50,000 small pinions a year for the second stage of a steering servo's gear train. Each turns at up to 4,560 rpm on a fixed, hardened pin of 1.2 mm, in grease, and carries 0.014 N m at stall.

Heights in mm from the end that runs on the case's deck:
- A brass wheel, bore 3.0 and 0.8 thick, is fixed on it from 0.2 to 1.0. The wheel must not touch the deck.
- It drives a steel wheel on an axis 7.0 away, at heights 1.4 to 2.6: 38 teeth, module 0.3, 20°, shift -0.66. Ratio 38:9.
- A larger output wheel, 13.68 across, turns 8.6 away with its underside at 2.95.
- Another gear runs on the same pin, from 3.05 up.
- The driven wheel slides into mesh from above.

Bores this small cannot be honed in our shop.

Nine teeth are so few that they would be undercut, so they are shifted by +0.5 and topped by 0.04 to keep a land at the tip. The root is 2.25 mm across, which leaves 0.5 mm of metal round the bore. The tooth load is 0.014 / 0.00134 = 10 N, about 96 MPa in bending over the driven wheel's 1.2 mm face.

The pinion is turned, reamed and hobbed in 42CrMo4, then hardened and tempered to 46 HRC for the running bore and flanks. The bore is 1.22 mm, gauged after hardening because it cannot be honed.

For the first 1.0 mm the teeth are turned down to 3.03, a press fit in the brass wheel with a shoulder to stop it. The last 0.2 of that stub stands out below the wheel and runs on the deck.

At 3.0 mm long, the pinion would touch the output wheel's tips, which pass 1.76 from its axis. A 0.4 chamfer on the upper teeth clears them and leads the driven wheel in.

The part in FreeCAD (millimetres):

```python
"""Lower pinion."""

import math

import FreeCAD as App
import Part
from FreeCAD import Vector

PRESSURE_ANGLE = 20
LOWER_PINION = (0.3, 9, 0.5, 0, 0.04)  # module, teeth, shift, backlash, topping
LOWER_FACE = 0.8
LOWER_BORE = 3.0
STUB_GRIP = 0.03
STUB_LEAD = 0.15
BORE_LEAD = 0.2
LOWER_LEAD, LOWER_FOOT = 0.4, 0.2  # the lower pinion's teeth fall away under the output wheel; its stub stands out under its own wheel and runs on the deck
LOWER_PINION_L = 3.0
GEAR_BORE = 1.22
BREAK = 0.1


def tip_d(gear):
    module, teeth, shift, _, topping = gear
    return module * (teeth + 2 + 2 * shift) - topping


def polar(r, angle):
    return Vector(r * math.cos(angle), r * math.sin(angle), 0)


def gear_outline(gear):
    """Involute spur teeth, the first one on +x."""
    module, teeth, shift, backlash, _ = gear
    angle = math.radians(PRESSURE_ANGLE)
    pitch_r, tip_r = module * teeth / 2, tip_d(gear) / 2
    base_r, root_r = pitch_r * math.cos(angle), pitch_r + (shift - 1.25) * module
    thickness = module * (math.pi / 2 + 2 * shift * math.tan(angle)) - backlash

    def flank(r, middle, side):
        roll = math.acos(min(base_r / r, 1))
        half = thickness / (2 * pitch_r) + math.tan(angle) - angle - math.tan(roll) + roll
        return polar(r, middle + side * half)

    foot_r = max(base_r, root_r)
    radii = (foot_r, (foot_r + tip_r) / 2, tip_r)
    edges = []
    for k in range(teeth):
        middle, following = 2 * math.pi * k / teeth, 2 * math.pi * (k + 1) / teeth
        rise = [flank(r, middle, -1) for r in radii]
        fall = [flank(r, middle, 1) for r in reversed(radii)]
        if root_r < base_r:
            edges.append(Part.LineSegment(flank(root_r, middle, -1), rise[0]).toShape())
        edges.append(Part.Arc(*rise).toShape())
        edges.append(Part.Arc(rise[-1], polar(tip_r, middle), fall[0]).toShape())
        edges.append(Part.Arc(*fall).toShape())
        if root_r < base_r:
            edges.append(Part.LineSegment(fall[-1], flank(root_r, middle, 1)).toShape())
        edges.append(Part.Arc(
            flank(root_r, middle, 1),
            polar(root_r, (middle + following) / 2),
            flank(root_r, following, -1),
        ).toShape())
    return Part.Face(Part.Wire(edges))


LOWER_STUB = (LOWER_BORE, LOWER_FOOT + LOWER_FACE)
gear = LOWER_PINION
length = LOWER_PINION_L
bore = GEAR_BORE
stub = LOWER_STUB
lead = LOWER_LEAD

teeth, tip_r = gear_outline(gear).extrude(Vector(0, 0, length)), tip_d(gear) / 2
stub_r = (stub[0] + STUB_GRIP) / 2
foot = ((stub_r - STUB_LEAD, 0), (stub_r, STUB_LEAD), (stub_r, stub[1]), (tip_r + BREAK, stub[1]))

# radius and height of the turned section, bore included
section = [
    (bore / 2, BORE_LEAD),
    (bore / 2 + BORE_LEAD, 0),
    *foot,
    (tip_r + BREAK, length - lead - BREAK),
    (tip_r - lead, length),
    (bore / 2 + BORE_LEAD, length),
    (bore / 2, length - BORE_LEAD),
]
# on -x the seam falls in a gap between two teeth
points = [Vector(-r, 0, z) for r, z in section]
profile = Part.Face(Part.makePolygon(points + points[:1]))
turned = profile.revolve(Vector(0, 0, 0), Vector(0, 0, 1), 360)

result = teeth.common(turned)
Part.show(result)
```
